- Axle of the winding knob on a fishing reel's crank. It must stay fixed in the arm for the reel's life.
- The arm is aluminium, 4 mm thick, with a 5.1 mm round hole. Datum: the arm's outer face.
- The knob runs on two plastic bushes with 7.2 mm bores, at 1.6 to 7.6 mm and 27.9 to 33.9 mm from the datum. The inner bush's flange, 10.7 mm across, needs a face to run against.
- At 34 mm a washer, 9 mm across and 0.8 mm thick, keeps the knob on. An M3 × 6 screw holds the washer.
- The hand pushes sideways with 60 N, centred 42 mm from the datum.
- Salt spray and wet hands.
- 10,000 a year.

A headed pin with a collar in the middle is a job for cold heading: it wastes little bar and hardens the metal as it forms. The material is 304 stainless, soft enough to rivet and sound in salt.

The shank is 7 mm, which leaves the bushes 0.2 mm to run, and 34 mm long, so the washer clears the outer bush by 0.1 mm. The collar, 10 mm across and 1.5 mm thick, gives the inner bush its face and seats on the arm.

A 5 mm tail passes through the arm and is riveted over to a 7.5 mm head. The hand's moment is 60 × 42 = 2,520 N mm. On the tail alone that would be 205 MPa, about the yield of soft 304. The rivet must therefore clamp the collar hard on the arm, so that the collar shares the bending.

The end is tapped M3, 7 mm deep, for the 5.2 mm of screw that passes the washer.

The part in CadQuery (millimetres):

```python
"""Knob spindle."""

import cadquery as cq

ARM_T = 4
SPINDLE_D, SPINDLE_L, SPINDLE_COLLAR, SPINDLE_TAIL_D, RIVET_HEAD = 7, 34, (10, 1.5), 5, (7.5, 1.2)
SPINDLE_TAP_DEPTH = 7
TAP_D, TAP_PITCH = 3, 0.5

r, collar, tail, head = SPINDLE_D / 2, SPINDLE_COLLAR[0] / 2, SPINDLE_TAIL_D / 2, RIVET_HEAD[0] / 2
spindle = (
    cq.Workplane("XZ")
    .polyline([(0, -ARM_T - RIVET_HEAD[1]), (head - 1, -ARM_T - RIVET_HEAD[1]), (head, -ARM_T), (tail, -ARM_T), (tail, 0), (collar, 0), (collar, SPINDLE_COLLAR[1]),
               (r, SPINDLE_COLLAR[1]), (r, SPINDLE_L), (0, SPINDLE_L)])
    .close()
    .revolve(360, (0, 0, 0), (0, 1, 0))
)

# Blind thread from the top, with the tap drill's hole beyond
spindle = (
    spindle.faces(">Z")
    .workplane(origin=(0, 0, SPINDLE_L))
    .cboreHole(TAP_D - TAP_PITCH, TAP_D, SPINDLE_TAP_DEPTH, SPINDLE_TAP_DEPTH + 1.6 * TAP_PITCH)
)

result = spindle
```
